The two ends of a truck's U-shaped bumper tube must be held to the steel skirt beside them. One bracket does this on each side, so 400 are needed a year.

- Datum: the skirt's front edge (x 0, rearward positive) and the floor.
- The skirt's side is flat, with M6 threads at x 52, heights 48 and 80.
- The bumper is a steel tube, 40 mm wide. It starts at x 125 and runs rearward, from 37 to 62 mm high, with its inner face 3 mm off the skirt.
- Farther back, six steel straps, welded to the tube and screwed to the skirt, also hold it. The first on each side is at x 195.
- A push of 1,000 N from behind reaches both brackets; count on 500 N each, along the tube.
- The bumper must come off for repair. Use is indoors, close to the floor.

The tube leaves a 3 mm gap to the skirt, so the bracket is a flat 3 mm plate that fills it. It is laser-cut from S235 and needs no bend. It is welded to the tube's inner face and screwed to the skirt, so it leaves with the bumper.

It is L-shaped. The upright part, 44 × 60 mm, has two 6.6 mm holes over the skirt's threads. A tongue 19.5 mm high runs back and overlaps the tube by 35 mm. Its upper edge ends 7.5 mm below the tube's top, which leaves a ledge for the weld.

The push runs along the tube's middle, 4.75 mm above the tongue's, so it also bends the tongue: 500/(19.5 × 3) + 500 × 4.75/(3 × 19.5²/6) = 21 MPa, where S235 yields at 235. The tube's middle also lies 21.5 mm outside the plate's. This presses the tube's end toward the skirt and pulls the strap at x 195 outward, with about 500 × 21.5/70 = 154 N each, so the tongue needn't carry that moment. The skirt backs the plate, so the tongue can't buckle inward. Two screws 32 mm apart keep the bracket from turning, because the push acts 14.5 mm below their middle. One shape serves both sides, turned over.

CAD program (build123d, mm):

```python
"""Bumper tab, drawn lying flat: x runs rearward from the skirt's front edge, y is the height above the floor, z the thickness."""

import math
from build123d import *

SHEET = 3
CLEAR = {3: 3.4, 4: 4.5, 5: 5.5, 6: 6.6, 8: 9, 10: 11}
BUMPER = (40, 25)
BUMPER_LOW = 37
BUMPER_START = 125
TAB_X, TAB_Z, TAB_SCREWS = (33, 77), (35, 95), ((52, 48), (52, 80))
LOW = (Align.CENTER, Align.CENTER, Align.MIN)
CUT = Mode.SUBTRACT


def rounded_path(corners, closed):
    """Lines through the corners (point, radius), joined by arcs."""
    runs = []
    for k, (here, r) in enumerate(corners):
        if not r:
            runs.append((here, None, here))
            continue
        back, on = (corners[k - 1][0] - here).normalized(), (corners[(k + 1) % len(corners)][0] - here).normalized()
        half = math.radians(back.get_angle(on)) / 2
        runs.append((here + back * (r / math.tan(half)), here + (back + on).normalized() * (r / math.sin(half) - r), here + on * (r / math.tan(half))))
    return joined(runs, closed)


def joined(runs, closed):
    edges = []
    for k, (start, middle, end) in enumerate(runs):
        if middle is not None:
            edges.append(Edge.make_three_point_arc(start, middle, end))
        following = runs[(k + 1) % len(runs)][0]
        if (closed or k < len(runs) - 1) and (following - end).length > 1e-6:
            edges.append(Edge.make_line(end, following))
    return Wire(edges)


def outline(*corners):
    """A face through corners (x, y) or (x, y, radius)."""
    face = Face(rounded_path([(Vector(c[0], c[1]), c[2] if len(c) > 2 else 0) for c in corners], True))
    return face if face.normal_at().Z > 0 else -face


def drill(d, spots, depth=60, on=Plane.XY, mode=CUT):
    """Holes (or, added, round bosses) from a plane, along its normal."""
    with Locations(*[on.location * Pos(*p) for p in spots]):
        Cylinder(d / 2, depth, align=LOW, mode=mode)


BUMPER_MID = BUMPER_LOW + BUMPER[1] / 2

with BuildPart() as tab:
    extrude(outline((TAB_X[0], TAB_Z[0], 2), (BUMPER_START + 35, TAB_Z[0], 2), (BUMPER_START + 35, BUMPER_MID + 5, 2), (TAB_X[1], BUMPER_MID + 5, 2), (TAB_X[1], TAB_Z[1], 2), (TAB_X[0], TAB_Z[1], 2)), SHEET)
    drill(CLEAR[6], TAB_SCREWS)

result = tab.part
```
